- Joins two neighbouring AAA cells in series at one end of a toy's battery bay: plus of one, minus of the other. Up to 1.2 A.
- Datum: underside of the bay's roof, measured downward; depth from the plane of the part's back, toward the cells.
- Cell axes: 5.55 mm down, 10.9 apart.
- Over each axis a slot, 3.24 × 0.6 mm, goes through the 1.7 mm roof. The part is pushed in from below and must stay in without other pieces.
- Beside each axis stand two plastic ribs, 4.6 mm apart, reaching 8.0 down. At plus their faces lie at depth 1.4; the metal must stay 0.4 behind them, so that a reversed cell cannot touch.
- At minus a coil spring, 2.8 mm inside, is soldered on and needs centring. It pushes with up to 3.5 N.
- The bay's end wall stands behind the part: 0.06 from its back at the roof, 0.24 at 10 down.
- The battery door lies 10.7 down.
- 200,000 a year.

One flat stamping makes the whole connection. Steel DC01, 0.5 mm thick, is cheap and stiff enough because the bay's end wall backs it; nickel plating lets it take solder and keeps the contact clean.

Two legs, 4.4 mm wide, stand between the ribs. The bar that joins them must cross below the ribs, so it runs from 8.2 to 10 mm down, still 0.7 clear of the door.

Each leg ends in a tang 3.3 mm wide, tight by 0.06 in its slot. Barbs 3.8 mm wide snap out 0.15 above the roof, while the leg's shoulders rest against its underside.

Both legs have the same embossed button, 0.5 mm high. At plus it brings the touching face to depth 1.0, just 0.4 behind the ribs. At minus its 2.7 mm base centres the spring for soldering. With both legs alike, one part serves at either end of the bay.

The model, in build123d:

```python
"""Bridge contact. x runs upward from the bar's lower edge, which lies 10 mm below the bay's roof; y = 0 is midway between the cells; z runs from the part's back toward them."""

from build123d import *

BELLY = 4
BAY_TOP = 16.7
BAY_WALL = 1.7
DOOR_T = 2
CELL_D = 10.3
CELL_PITCH = 10.9
CELL_Z = BELLY + DOOR_T + CELL_D / 2
STRIP = 0.5
CONTACT_H = 10
CONTACT_W = 4.4
BRIDGE_BAR = 1.8
BUTTON_D = 1.7
BUTTON_H = 0.5
BUTTON_AT = CELL_Z - BAY_TOP + CONTACT_H
TANG_W = 3.3
TANG_L = 3.3
BARB_W = 3.8
TAB_W, TAB_L, TAB_HOLE, TAB_HOLE_AT = 2.8, 6.4, 1.2, CONTACT_H + TANG_L + 3.1  # push-on tab 2.8 x 0.5, DIN 46244, only on a contact with a single leg; the bridge has none, but its tangs narrow to TAB_W at their ends


def discs(d, *spots):
    with BuildSketch() as s:
        with Locations(*(spots or [(0, 0)])):
            Circle(d / 2)
    return s.sketch


def figure(points, r=0, grow=0):
    """A polygon, its corners rounded by r, grown all round."""
    with BuildSketch() as s:
        Polygon(*points, align=None)
        if r:
            fillet(s.vertices(), r)
        if grow:
            offset(amount=grow)
    return s.sketch


def prism(sketch, start, end, draft=0.0, plane=Plane.XY):
    """The sketch extruded from one height to another, narrowing on the way by the draft angle."""
    solids = [Solid.extrude(f, (0, 0, abs(end - start))) for f in sketch.faces()]
    if draft:
        solids = [s.draft([f for f in s.faces() if abs(f.normal_at().Z) < 0.5], Plane.XY, draft) for s in solids]
    return [plane.location * Pos(0, 0, start) * (s if end > start else s.mirror(Plane.XY)) for s in solids]


def boss(*sizes, **more):
    add(prism(*sizes, **more))


def pocket(*sizes, **more):
    add(prism(*sizes, **more), mode=Mode.SUBTRACT)


def turned(points):
    """A profile of (radius, height) revolved about z."""
    with BuildPart() as p:
        revolve(Plane.XZ * figure(points), Axis.Z)
    return p.part


def contact_leg(y, tab):
    """Outline of one leg from its -y side round to +y. Its tang is tight in the bay's roof, and its barbs come out above."""
    w, barb, tip, back, end = TANG_W / 2, BARB_W / 2, TAB_W / 2, CONTACT_H + BAY_WALL + 0.15, CONTACT_H + TANG_L
    side = [(CONTACT_H, CONTACT_W / 2), (CONTACT_H, w), (back, w), (back + 0.05, barb), (back + 0.4, barb), (end, tip)]
    side += [(end + TAB_L - 0.7, tip), (end + TAB_L, tip - 0.5)] if tab else []
    return [(u, y - v) for u, v in side] + [(u, y + v) for u, v in side[::-1]]


def contact_plate(cells):
    """One leg that ends in a tab, or two legs on a bar."""
    first, last, half = cells[0], cells[-1], CONTACT_W / 2
    legs = contact_leg(first, tab=first == last)
    if first != last:
        legs += [(BRIDGE_BAR, first + half), (BRIDGE_BAR, last - half), *contact_leg(last, tab=False)]
    return [(0, first - half), *legs, (0, last + half)]


BRIDGE_CELLS = [-CELL_PITCH / 2, CELL_PITCH / 2]
cells = BRIDGE_CELLS

button = turned([(0, 0), (BUTTON_D / 2 + BUTTON_H, 0), (BUTTON_D / 2, BUTTON_H), (0, BUTTON_H)])
with BuildPart() as p:
    boss(figure(contact_plate(cells)), 0, STRIP)
    for y in cells:
        add(Pos(BUTTON_AT, y, STRIP) * button)
        add(Pos(BUTTON_AT, y) * button, mode=Mode.SUBTRACT)
    if len(cells) == 1:
        pocket(discs(TAB_HOLE, (TAB_HOLE_AT, cells[0])), 0, STRIP)

result = p.part
```
